- Lever that holds up a circuit breaker's spring toggle until a latch frees it; 60,000 a year, 8,000 operations.
- Datum: its 4 mm pivot pin, latched; y toward the line end, z toward the front.
- It turns between two links whose inner faces are 2.3 mm apart.
- Toggle's top pin, 3 mm: (-14.9, 17.7). It pushes with 531 N, on a line 9.7 mm from the pivot.
- The latch's nose presses on z = 1.6, between y = -37.5 and -35.3.
- Tripping: 21°, raising the latched end until it meets a 4 mm pin at (-31.5, 15.9). Until reset, the cradle must hold the latch's nose back.
- The toggle's 4 mm knee pin must stop at (-9.2, -3.3), moving toward +y.
- Reset: a 4 mm pin pushes toward -y, its centre at (-4.3, 18.5) when the cradle is latched, then 2° further.

The latch sees 531 x 9.7 / 36 = 143 N on a narrow edge, thousands of times. That calls for a hard face on a tough lever: 16MnCr5, stamped 2 mm thick and case-hardened, with the latch face ground afterwards.

- **Long latch arm.** The latch holds at 36 mm while the toggle acts at 9.7 mm, so it carries about a quarter of the toggle's force.
- **End face.** It curves down for 14 mm at about 37 mm from the pivot. Over 21° the end travels 13.6 mm, so the latch's nose always rides on this face while tripped.
- **Knee stop.** A step in the lower edge catches the knee pin.
- **Reset face.** The steep edge of the upper arm meets the reset pin.
- **Thickness.** 2 mm leaves 0.15 mm to each link. At the top pin the bearing pressure is 531 / (3 x 2) = 89 MPa.

CAD program (CadQuery, mm):

```python
"""Cradle, latched. x and y here are the brief's y and z, and the pivot pin is at CRADLE, not at the origin; the thickness runs along z."""

import cadquery as cq

KNEE = (8.1, 47.1)
TOP_PIN = (2.4, 68.1)
CRADLE = (17.3, 50.4)
PIN_D = 4
TENON_D = 3
PLAY = 0.15
LEVER_T = 2
HOOK_Z = 52

CRADLE_PLATE = [(-19.7, HOOK_Z, 0.4), (-19.9, 44.8, 30), (-17.5, 38, 1), (-13.5, 39, 1), (-9, 51.3, 3), (KNEE[0] + PIN_D / 2, 49.6, 2), (KNEE[0] + PIN_D / 2, 45.7, 0.8), (21.8, 45.9, 4.4),
                (21.8, 54, 4), (10.3, 60.5, 2.5), (11.3, 72, 1), (0.3, 73, 4), (-13, 60, 4), (-15.3, HOOK_Z, 0.8)]
CRADLE_HOLES = [(*CRADLE, PIN_D + PLAY), (*TOP_PIN, TENON_D + PLAY)]
corners = CRADLE_PLATE
thickness = LEVER_T
holes = CRADLE_HOLES

piece = cq.Workplane("XY").polyline([c[:2] for c in corners]).close().extrude(thickness)
for x, y, r in corners:
    piece = piece.edges(cq.selectors.NearestToPointSelector((x, y, thickness / 2))).fillet(r)

for x, y, d in holes:
    piece = piece.cut(cq.Workplane("XY").center(x, y).circle(d / 2).extrude(thickness))

result = piece
```
